A lift deck carries hospital carts. Its front edge needs a plate that stops a cart and covers the slot ahead of the deck.

Heights are from the deck pan's top:
1. The pan is 3 mm stainless, 602 mm wide.
2. With the deck down, the bumper of a cart on the floor is at 52 to 86 mm. On the raised deck it is at 24 to 58 mm.
3. A fixed rubber guard stands 7 mm ahead of the pan's front edge. Its top is at 79 mm with the deck down and at 3 mm with it up. The gap to it must stay under 5 mm, and at least 40 mm deep outside the cables' passage.
4. Cables cross within 60 mm of the centre line, up to 9 mm below the pan's top when the deck is down.
5. A 454 kg cart may slide against it at 1.7 m/s².
6. Wiped daily with disinfectant. 60 a year.

One flat plate does it: laser-cut 304 stainless, 3 mm thick, welded to the pan's front edge. It leaves 4 mm to the rubber guard and needs no fold.

The upper edge follows the two bumper heights. Over the middle 520 mm it rises to 84 mm, where it meets a cart standing on the floor. The ends are 59 mm high, which still covers the whole bumper of a carried cart.

Below the pan it runs down 44 mm as an apron. With the deck up, guard and plate then overlap by 47 mm. A notch 160 mm wide, up to the pan's underside, leaves 6 mm over the cables when the deck is down.

A sliding cart pushes with 454 × 1.7 = 770 N, about 41 mm above the pan. Over 602 mm of 3 mm plate that bends the root with 35 N/mm², far below yield. Corners are rounded, and stainless needs no paint where bumpers rub.

The part in build123d (millimetres):

```python
"""Cart stop. The deck's front plate. Its middle meets the bumper of a cart that stands on the floor; its apron slides past the slot guard."""

from build123d import *

NOTCH_HALF = 80
DECK_T = 3
DECK_HALF = 301
STOP_DROP, STOP_END_H = 44, 59  # the cart stop, below and above the pan's top
STOP_H, STOP_HALF = 84, 260  # its middle, raised for a cart on the floor: height and half width


def outline(points, plane=Plane.XY):
    """A sketch through (u, v) or (u, v, corner radius)."""
    with BuildSketch(plane) as sketch:
        Polygon(*[p[:2] for p in points], align=None)
        for p in points:
            if len(p) > 2:
                fillet(sketch.vertices().sort_by_distance((p[0], p[1], 0))[0], p[2])
    return sketch.sketch


def notched(low, top, radius):
    """The corners of the cables' notch in a lower edge, from left to right."""
    return (-NOTCH_HALF, low, radius / 2), (-NOTCH_HALF, top, radius), (NOTCH_HALF, top, radius), (NOTCH_HALF, low, radius / 2)


right = [(DECK_HALF, -STOP_DROP, 2), (DECK_HALF, STOP_END_H, 15), (STOP_HALF, STOP_END_H, 8), (STOP_HALF, STOP_H, 15)]
with BuildPart() as p:
    extrude(outline([*notched(-STOP_DROP, -DECK_T, 6), *right, *[(-x, z, r) for x, z, r in right[::-1]]], Plane.XZ), DECK_T)

result = p.part
```
